- Two of this piece close round a small camera under a drone's nose and let it tilt by hand.
- Needed: 400,000 a year, two in each drone.
- Datum: the tilt axis, at the middle plane between the halves; forward is where the lens looks.
- Camera: 8 x 8 mm body from 6.45 to 9.7 forward; lens barrel 6 mm across, to 11.8. It must sit level.
- Its flat lead, 6 mm wide, leaves to the rear.
- Cheeks on both sides: inner faces 8.3 from the middle, 2.5 thick, with round saddles of 3.4 mm on the axis.
- Between housing and cheek a rubber ring, 3 mm inside and 1 mm thick, must be squeezed to hold the angle.
- The nose's underside is 6.7 above the axis. A fixed pin 8 forward comes down to 5.7 above it.
- Travel: level to 45 degrees down, with a stop at each end.

Making both halves the same piece saves a mould. Each has a 1.2 mm peg on one side of the lens and a 1.25 mm hole on the other, so one half turned over fits its twin, and glue closes them. ABS moulds and glues easily.

Each half is 7.5 mm deep with 1.2 mm walls. That leaves 0.8 mm to the cheek, which squeezes the 1 mm ring by 0.2 mm and gives the friction. A 3.2 mm trunnion runs through the ring into the 3.4 mm saddle.

Inside, a cradle closes on the camera's flat sides and keeps the picture level, with a rib behind it. Slots 6.6 mm wide across the pair let the lead out at the rear.

The housing's top is 5.7 mm above the axis and meets the fixed pin when level. A tab at the rear, 1.6 mm thick and reaching 8.7 mm from the axis, meets the nose's underside at 45 degrees: 8.7 x 0.707 + 0.8 x 0.707 = 6.7 mm.

The part in CadQuery (millimetres):

```python
"""Camera half."""

from math import cos, radians, sin, tan
import cadquery as cq

WALL = 1.0
DRAFT, LEAST_DRAFT = 1.0, 0.7
LEAD_IN = 0.3
BURY = 0.5  # how far a boss or rib runs into the wall that carries it
ROOF = 1.2
SEAM = 32.5
TRAY_UNDER = SEAM - WALL
CAMERA_Z = 24.8
CAMERA_R = 5.7
CAMERA_HALF = 7.5
CAMERA_NOSE = 11
CAMERA_TILT = 45
TRUNNION_D, CHEEK_X, CHEEK_T = 3.2, 8.3, 2.5
CAMERA_PEG = (2.5, 3.6)
SENSOR_BACK = 6.45
CAMERA_WAYS = (150, 210)
TAB_T = 1.6
TAB_HALF = 4.5
SENSOR_SIDE, CRADLE, FLAT_LEAD_W = 8, (7.6, 8.6), 6


def slope(angle):
    return tan(radians(angle))


def pad(x0, x1, y0, y1, z0, z1, draft):
    """A block from z0 to z1; its walls lean in by draft on the way."""
    lean = 2 * abs(z1 - z0) * slope(draft)
    return (
        cq.Workplane("XY", origin=((x0 + x1) / 2, (y0 + y1) / 2, z0))
        .rect(x1 - x0, y1 - y0)
        .workplane(offset=z1 - z0)
        .rect(x1 - x0 - lean, y1 - y0 - lean)
        .loft(ruled=True)
    )


def camera_outline(workplane, inset):
    """Draws the outline of the housing, with every side moved in by inset."""
    r, nose = CAMERA_R - inset, CAMERA_NOSE - inset
    corner = max(1.5 - inset, 0.2)
    return (
        workplane.moveTo(nose - corner, r)
        .lineTo(0, r)
        .tangentArcPoint((-r, -r))
        .tangentArcPoint((r, -r))
        .lineTo(nose - corner, -r)
        .tangentArcPoint((corner, corner))
        .lineTo(nose, r - corner)
        .tangentArcPoint((-corner, corner))
        .close()
    )


def camera_body(height, inset=0):
    base = camera_outline(cq.Workplane("XY"), inset)
    top = camera_outline(base.workplane(offset=height), inset + height * slope(DRAFT))
    return top.loft(ruled=True)


def make_camera_half():
    """Half the housing: it looks along +x, and its trunnion is the z axis. Two of them make the whole."""
    reach = (TRAY_UNDER - CAMERA_Z - TAB_T / 2 * cos(radians(CAMERA_TILT))) / sin(radians(CAMERA_TILT))
    side, way = SENSOR_SIDE / 2, FLAT_LEAD_W / 2 + 0.3
    top = CAMERA_HALF - BURY

    # tab that stops the tilt
    tab = pad(-reach, -CAMERA_R + BURY, -TAB_T / 2, TAB_T / 2, 0, TAB_HALF, 0.5)
    half = camera_body(CAMERA_HALF).union(tab).cut(camera_body(CAMERA_HALF - ROOF, ROOF))

    trunnion = (
        cq.Workplane("XY", origin=(0, 0, CAMERA_HALF))
        .circle(TRUNNION_D / 2)
        .extrude(CHEEK_X + CHEEK_T - CAMERA_HALF)
        .faces(">Z")
        .chamfer(LEAD_IN)
    )
    half = half.union(trunnion)

    # rib behind the sensor
    half = half.union(pad(SENSOR_BACK - 1.05, SENSOR_BACK - 0.05, -5.1, 5.1, way, top, -0.5))

    # cradle: the two halves close on the sensor's flat sides, and keep it level
    half = half.union(pad(*CRADLE, -5.1, 5.1, 0, top, -0.5))
    half = half.cut(pad(CRADLE[0] - 0.2, CRADLE[1] + 0.2, -side - 0.05, side + 0.05, side, 0, -0.5))

    # blocks with the peg and its hole
    for y0, y1 in ((2, 5.1), (-5.1, -2)):
        half = half.union(pad(0.9, 4.1, y0, y1, 0, top, -LEAST_DRAFT))
    half = half.union(cq.Workplane("XY").center(*CAMERA_PEG).circle(1.2 / 2).extrude(-1.5))
    half = half.cut(cq.Workplane("XY").center(CAMERA_PEG[0], -CAMERA_PEG[1]).circle(1.25 / 2).extrude(4))

    half = half.cut(cq.Workplane("YZ", origin=(CAMERA_NOSE, 0, 0)).circle(3.05).extrude(2, both=True))

    for angle in CAMERA_WAYS:  # ways for the lead
        half = half.cut(pad(4, 6.2, -0.7, 0.7, way, 0, -0.5).rotate((0, 0, 0), (0, 0, 1), angle))
    return half


result = make_camera_half()
```
